Please design the half hoop that joins a ring's pitch pivots to the next module. Datum: the ring's centre, with the pivot axis through it and x forward.

Two 6 mm pins on the pivot axis carry it and must be locked in it. The ring's pads stand 59.2 mm out, and their faces lie 11 mm fore and aft. Boards and cells inside reach 52.2 mm; guard strips outside begin at 66 mm. At one pivot a drive block straddles the hoop with a 10.06 mm slot whose floor is 52 mm out. Its M2.5 screw enters 6.5 mm forward, 55.4 mm out.

The next module brings a fork: two prongs 10 mm wide, 4.1 mm apart, tips at x = 53, root at x = 62.1. Two M2.5 screws cross it at x = 57.5, 2.5 mm either side of centre.

The hoop swings 45° each way and must stop by 47°. Peak torque is 6.7 N m, all through the driven pivot. Three leads run along its back. Ten a year.

The space between contents and ring allows a hoop from radius 53 to 59, 10 mm wide to fit the block's slot. It is milled from plate.

The crown is the weak point. It is thinned from both sides to a 4 mm web, 10.1 mm wide, so that the prongs lie in pockets and are keyed sideways. The web is about 9 mm deep, and peak torque twists it: 6.7 N m / (0.25 × 9 × 4² mm³) = 186 MPa. That is beyond 6061's yield in shear, about 160 MPa, so I use 7075-T6.

Both pivot holes are reamed to 6.02 mm. M2.5 set screws from the hoop's rear ends lock the pins. Holes 18 mm forward of each pivot take 3 mm dowels, which meet the pad's face where 18 cos θ = 11 + 1.5, at 46°. Two 3 mm holes on the driven side take cable ties for the leads.

The part in build123d (millimetres):

```python
"""Tongue link."""

import math
from build123d import *

SPACING = 135  # between module centres
CLEAR = {2: 2.2, 2.5: 2.7, 3: 3.2}  # ISO 273, fine
LEAD_IN = 0.3
HOOP_R, HOOP_BORE_R, HOOP_W = 59, 53, 10
HOOP_FLAT, HOOP_INNER_FLAT, HOOP_TAIL = 58.8, 52, 8
TONGUE_T, TONGUE_END, TONGUE_W = 4, 62, 16
PRONG_T, FORK_PLAY, NECK_FILLET = 4, 0.1, 4
COUPLING_R, COUPLING_AT = 57.5, 2.5
LOCK_AT, SET_AT = 55.4, 56.5  # the block's screw and the pins' set screws, along the pivot axis
STOP_AT = 18
STOP_PIN = (3, 12)
STOP_SEAT_D = 2.98  # a press fit
PIVOT_BORE = 6.02
TIE_HOLE_D, TIE_R, TIE_ANGLES = 3, 56, (38, 62)  # from the driven pivot
BLOCK_SCREW_AT = 6.5
UP = (Align.CENTER, Align.CENTER, Align.MIN)
FROM_CENTRE = (Align.MIN, Align.CENTER)


def polar(r, angle):
    return r * math.cos(math.radians(angle)), r * math.sin(math.radians(angle))


def inside_corners(builder):
    face = builder.face()
    return [v for v in builder.vertices() if sum(face.is_inside(Vector(v) + Vector(*polar(0.2, 15 * k + 4))) for k in range(24)) > 13]


FORK_W, FORK_GAP, FORK_LEAD_IN = TONGUE_T + 2 * PRONG_T, TONGUE_T + FORK_PLAY, 0.5
FORK_TIP = SPACING - HOOP_BORE_R
FORK_ROOT = SPACING - TONGUE_END - FORK_PLAY
SET_SCREWS = [Plane((-HOOP_TAIL, 0, side * SET_AT), z_dir=(-1, 0, 0)) for side in (1, -1)]


def hoop_outline(fork, slotted=True):
    with BuildSketch() as hoop:
        Circle(HOOP_R)
        Rectangle(2 * HOOP_R, 2 * HOOP_FLAT, align=FROM_CENTRE, mode=Mode.INTERSECT)
        Rectangle(HOOP_TAIL, 2 * HOOP_FLAT, align=(Align.MAX, Align.CENTER))
        with BuildSketch(mode=Mode.SUBTRACT):
            Circle(HOOP_BORE_R)
            Rectangle(3 * HOOP_R, 2 * HOOP_INNER_FLAT, mode=Mode.INTERSECT)
        with Locations((HOOP_BORE_R + 1, 0)):
            Rectangle((FORK_TIP if fork else TONGUE_END) - HOOP_BORE_R - 1, FORK_W if fork else TONGUE_W, align=FROM_CENTRE)
        fillet([v for v in inside_corners(hoop) if v.X > HOOP_BORE_R], NECK_FILLET if fork else NECK_FILLET - 0.5)
        if fork and slotted:
            SlotCenterPoint((FORK_TIP, 0), (FORK_ROOT, 0), FORK_GAP, mode=Mode.SUBTRACT)
            chamfer([v for v in hoop.vertices() if v.X > FORK_TIP - 0.01 and abs(v.Y) < TONGUE_T], FORK_LEAD_IN)
    return hoop.sketch


def along_hoop(angle):
    """A frame whose z points out through the hoop, so many degrees from its driven pivot."""
    return Rot(0, angle, 0)


STOPS = [Plane((STOP_AT, 0, side * HOOP_R), z_dir=(0, 0, side)) for side in (1, -1)]


def link_blank(fork):
    outline = Plane.XZ * hoop_outline(fork)
    with BuildPart() as link:
        extrude(outline, HOOP_W / 2, both=True)
        for side in (1, -1):
            with Locations(Plane((0, 0, side * HOOP_FLAT), z_dir=(0, 0, side))):
                CounterSinkHole(PIVOT_BORE / 2, PIVOT_BORE / 2 + LEAD_IN, 10, 90)
        with Locations(*SET_SCREWS):
            Hole(2.5 / 2, HOOP_TAIL)
        with Locations(*STOPS):
            Hole(STOP_SEAT_D / 2, STOP_PIN[1])
        with Locations(Plane((BLOCK_SCREW_AT, 0, LOCK_AT), z_dir=(0, 1, 0))):
            Cylinder(2.5 / 2, HOOP_W, mode=Mode.SUBTRACT)
        with Locations(*[along_hoop(a) * Pos(0, 0, TIE_R) * Rot(90, 0, 0) for a in TIE_ANGLES]):
            Cylinder(TIE_HOLE_D / 2, HOOP_W, mode=Mode.SUBTRACT)
    return link.part


blank = link_blank(fork=False)
with BuildPart() as link:
    add(blank)
    for side in (1, -1):
        with Locations(Plane((COUPLING_R, side * TONGUE_T / 2, 0), (1, 0, 0), (0, side, 0))):
            Box(20, HOOP_W + FORK_PLAY, HOOP_W, align=UP, mode=Mode.SUBTRACT)  # the neighbour's prongs lie here
        with Locations(Plane((COUPLING_R, 0, side * COUPLING_AT), z_dir=(0, 1, 0))):
            Cylinder(CLEAR[2.5] / 2, HOOP_W, mode=Mode.SUBTRACT)

result = link.part
```
